A guitarist's knob drives this shaft, which turns the peg's wheel by one tooth a turn and must never be driven back by it. Heights are from the wheel's axis.

- Wheel: 18 teeth, module 0.5, 20 degrees, profile shift 0.3, 10.3 mm across; axes 7.625 mm apart. Right-handed.
- Housing: 7.0 mm bore from -8 to 6.4 mm, open below; 4.5 mm neck bore from 7 to 18 mm.
- Thrust washer: 6.5 mm across, from 6.2 to 7 mm.
- Knob: seat at 20 mm. Its socket is 4.5 mm across and 3.7 mm over two flats, narrows 0.5 degrees per side and is 11.5 mm deep. It must slide freely as its screw is set.
- Knob screw: M2.5, tip at 26.6 mm.
- Loads: 100 N thrust both ways, 0.15 N m, and a 100 N knock at 40 mm.
- Grease inside, sweat at the open foot; 300,000 a year.

The knock sets the material. On the flatted stem it makes 100 × 20.6 = 2,060 N mm, about 283 MPa, so I use cold-drawn free-cutting steel. Nickel protects the open foot.

The thread is 6.95 mm across with a 5.95 mm pitch diameter. Its lead angle is 4.8 degrees, under the 5.7 degrees at which greased metal with a friction of 0.1 starts to slip.

Journals of the same 6.95 mm run on both sides of the thread, so the whole shaft slides in from below. Between them and the thread are 4.5 mm grooves, 2.4 mm long, which free the chasing tool and clear the wheel's tips.

A shoulder at 6.2 mm meets the thrust washer. The 4.4 mm stem has flats 3.6 mm apart and the socket's own taper, which leaves 0.1 mm of play. It stops at 30.9 mm, 0.6 mm short of the socket's floor, so the screw can always draw the knob down.

The model, in build123d:

```python
"""Worm shaft."""

from math import pi, radians, tan
from build123d import *

WORM_BORE = 7
PLAY = 0.05
MODULE = 0.5
PRESSURE = 20
WORM_D = WORM_BORE - PLAY
LEAD = pi * MODULE
WORM_PITCH_D, WORM_ROOT_D = WORM_D - 2 * MODULE, WORM_D - 4.5 * MODULE
NECK_TOP = 18
ROOF = 7
SOCKET_D, SOCKET_AF, STEM_PLAY, STEM_TAPER, STEM_CHAMFER, FLATS_R = 4.5, 3.7, 0.1, 0.5, 0.5, 2
STEM_D, STEM_AF = SOCKET_D - STEM_PLAY, SOCKET_AF - STEM_PLAY
SCREW_D = 2.5
TAP_DRILL, TAP_DEPTH, DRILL_DEPTH = 2.05, 6, 7.2
CHAMFER = 0.2
THRUST_T = 0.8
FRICTION_T = 1.6
SPRING_FITTED = 0.4
BUTTON_Z = NECK_TOP + FRICTION_T + SPRING_FITTED
SOCKET_DEPTH = 11.5
WORM_FOOT, WORM_HALF, RUN_OUT = -7.6, 2.6, 2.4
WORM_SHOULDER, RUN_OUT_D = ROOF - THRUST_T, WORM_ROOT_D - 0.2
TRAVEL = 0.6  # left for the button screw to take up
STEM_TOP, STEM_FLATS = BUTTON_Z + SOCKET_DEPTH - TRAVEL, BUTTON_Z - TRAVEL


def on_stem(size, z):
    """Half of a size of the stem's tapered end, at the height z."""
    return size / 2 - (z - BUTTON_Z) * tan(radians(STEM_TAPER))


def tapped_hole():
    """The M2.5 hole in the stem's end, drawn from z = 0 down."""
    point = TAP_DRILL / 2 / tan(radians(59))
    with BuildPart() as hole:
        with BuildSketch(Plane.XZ):
            Polygon((0, 0), (0, -DRILL_DEPTH - point), (TAP_DRILL / 2, -DRILL_DEPTH), (TAP_DRILL / 2, -TAP_DEPTH),
                    (SCREW_D / 2, -TAP_DEPTH), (SCREW_D / 2, 0), align=None)
        revolve(axis=Axis.Z)
    return hole.part


def groove_half_width(r):
    """Half the axial width of the worm's groove at radius r."""
    return LEAD / 4 + (r - WORM_PITCH_D / 2) * tan(radians(PRESSURE))


root, crest, neck, end = WORM_ROOT_D / 2, WORM_D / 2, RUN_OUT_D / 2, WORM_HALF + RUN_OUT
# One turn of the groove, repeated along the thread
with BuildPart() as turn:
    with BuildSketch(Plane.XZ):
        Polygon(*[(r, s * groove_half_width(r)) for r, s in ((root, -1), (crest + 0.1, -1), (crest + 0.1, 1), (root, 1))], align=None)
    sweep(path=Helix(LEAD, LEAD, root), is_frenet=True)
with BuildPart() as thread:
    Cylinder(crest, 2 * WORM_HALF, rotation=(0, 0, 45))
    for k in range(-3, 3):
        with Locations((0, 0, k * LEAD)):
            add(turn.part, mode=Mode.SUBTRACT)
with BuildPart() as worm:
    # Foot journal, core, upper journal and stem
    with BuildSketch(Plane.XZ) as profile:
        Polygon((0, WORM_FOOT), (crest, WORM_FOOT), (crest, -end), (neck, -end), (neck, end), (crest, end),
                (crest, WORM_SHOULDER), (STEM_D / 2, WORM_SHOULDER), (STEM_D / 2, BUTTON_Z), (on_stem(STEM_D, STEM_TOP), STEM_TOP),
                (0, STEM_TOP), align=None)
        corners = [level.sort_by(Axis.X)[-1] for level in profile.vertices().group_by(Axis.Y)]
        chamfer([corners[0], corners[-3]], CHAMFER)
        chamfer(profile.vertices().group_by(Axis.Y)[-1].sort_by(Axis.X)[-1], STEM_CHAMFER)
    revolve(axis=Axis.Z)
    add(thread.part)
    # Tapered flats, which run out with the cutter's radius
    with BuildSketch(Plane.YZ):
        SlotCenterPoint(*[(on_stem(STEM_AF, z) + FLATS_R, z) for z in (STEM_TOP, STEM_FLATS)], 2 * FLATS_R)
        mirror(about=Plane.YZ)
    extrude(amount=STEM_D, both=True, mode=Mode.SUBTRACT)
    with Locations((0, 0, STEM_TOP)):
        add(tapped_hole(), mode=Mode.SUBTRACT)

result = worm.part
```
